The bait hangs on this part in a live-catch rat trap, and a tug on it towards the entrance must release the door. It pivots on a 1.1 mm roof wire, 92 mm above the floor. The roof is already welded, so the part enters from below through openings of 11.6 mm. Above the pivot it must hold a 2.2 mm crossbar that pushes up with 0.67 N, at a height of about 13 mm; at rest the bar lies about 6 mm above the pivot. A tug of 0.5 N or less must release the bar, but 10 g of bait on a 30 degree slope must not. The rat may also shove the bait rearward. Dust and damp are usual, and 50,000 are needed a year.

A flat blade blanked from 1.2 mm galvanised DX51D is pivot, hook and bait spike in one. Its 10 mm width passes the roof opening.

The spike reaches 80 mm below the pivot, 12 mm off the floor, so the bait pulls on about 77 mm against 14 mm at the hook. The hook's underside droops by 37 degrees: the bar's push draws the blade on, and the bar must be forced down before it slips. At a friction of 0.3 that takes 0.67 x tan 54° x 14 / 77 = 0.17 N. Without friction the hook still resists with 7 N·mm, against about 4 N·mm from the bait on the slope.

The blade tapers to a small barbed point that keeps the bait on.

The pivot hole has 0.4 mm of play. A 9 mm tongue on the rear edge is spread when blanked and pinched shut round the wire. A rearward shove on the bait bears on the solid front of the hole, not on the tongue.

The model, in FreeCAD:

```python
"""Trigger."""

import FreeCAD as App
import Part
from FreeCAD import Vector
from math import radians, sqrt, tan

MESH_D = 1.1
PLAY = 0.4
BLADE_T, BLADE_R = 1.2, 0.6
BLADE_W, BLADE_L, BLADE_STRAIGHT, POINT_W = 10, 80, 12, 1.4
BARB_H, BARB_NECK, BARB_W = 8, 2, 3.6  # keeps the bait on
THROAT_X, BEAK_X, BROW_Z, HEAD_Z, NAPE_Z, NAPE_R = -1.5, 3, 13.5, 18, 15, 3
CATCH_Z, CATCH_RAKE, CATCH_R = 15.1, 37, 1.2  # the beak is hooked: the crossbar draws it fully on, and must be pushed down to slip it
PIVOT_HOLE = MESH_D + PLAY
SLIT_W, SLIT_L = 0.4, 9  # a tongue shuts the pivot from behind, where the rat's leverage doesn't bear
MOUTH_W, MOUTH_Z, MOUTH_ANGLE = 0.2, 0.4, 160

half, seat, barb_z = BLADE_W / 2, PIVOT_HOLE / 2, BARB_H - BLADE_L
beak_z = CATCH_Z - (BEAK_X - THROAT_X) * tan(radians(CATCH_RAKE))
point = [(half - BARB_NECK, barb_z), (half - BARB_W, barb_z), (half - POINT_W, -BLADE_L), (half, -BLADE_L)]
head = [(BEAK_X, beak_z), (BEAK_X, BROW_Z), (THROAT_X, HEAD_Z)]
throat, catch, nape = (THROAT_X, sqrt(half**2 - THROAT_X**2)), (THROAT_X, CATCH_Z), (-half, NAPE_Z)


def on_plane(points, y):
    return [Vector(x, y, z) for x, z in points]


side = -BLADE_T / 2
heel = (-half, -BLADE_STRAIGHT)
blade = Part.makePolygon(on_plane([heel, *point, (half, 0)], side))
shoulder = Part.Arc(*on_plane([(half, 0), (half / sqrt(2), half / sqrt(2)), throat], side)).toShape()
neck = Part.makePolygon(on_plane([throat, catch, *head, nape, heel], side))
outline = Part.Wire(blade.Edges + [shoulder] + neck.Edges)
trigger = Part.Face(outline).extrude(Vector(0, BLADE_T, 0))

for corners, radius in (point + head + [throat], BLADE_R), ([catch], CATCH_R), ([nape], NAPE_R):
    edges = [
        min(trigger.Edges, key=lambda edge: edge.CenterOfMass.distanceToPoint(corner))
        for corner in on_plane(corners, 0)
    ]
    trigger = trigger.makeFillet(radius, edges)

through = Vector(0, 2 * BLADE_T, 0)
pivot = Part.makeCylinder(seat, 2 * BLADE_T, Vector(0, -BLADE_T, 0), Vector(0, 1, 0))
slit_corners = [(-seat, 0), (-seat - BLADE_T, -SLIT_L), (-seat, -SLIT_L), (SLIT_W - seat, 0), (-seat, 0)]
slit = Part.Face(Part.makePolygon(on_plane(slit_corners, -BLADE_T))).extrude(through)
slit_end = Part.makeCylinder(
    BLADE_T / 2, 2 * BLADE_T, Vector(-seat - BLADE_T / 2, -BLADE_T, -SLIT_L), Vector(0, 1, 0)
)
mouth = Part.makeBox(BLADE_W, 2 * BLADE_T, MOUTH_W, Vector(0, -BLADE_T, MOUTH_Z - MOUTH_W / 2))
mouth.rotate(Vector(0, 0, MOUTH_Z), Vector(0, -1, 0), MOUTH_ANGLE)

result = trigger.cut(pivot).cut(slit).cut(slit_end).cut(mouth).removeSplitter()
Part.show(result)
```
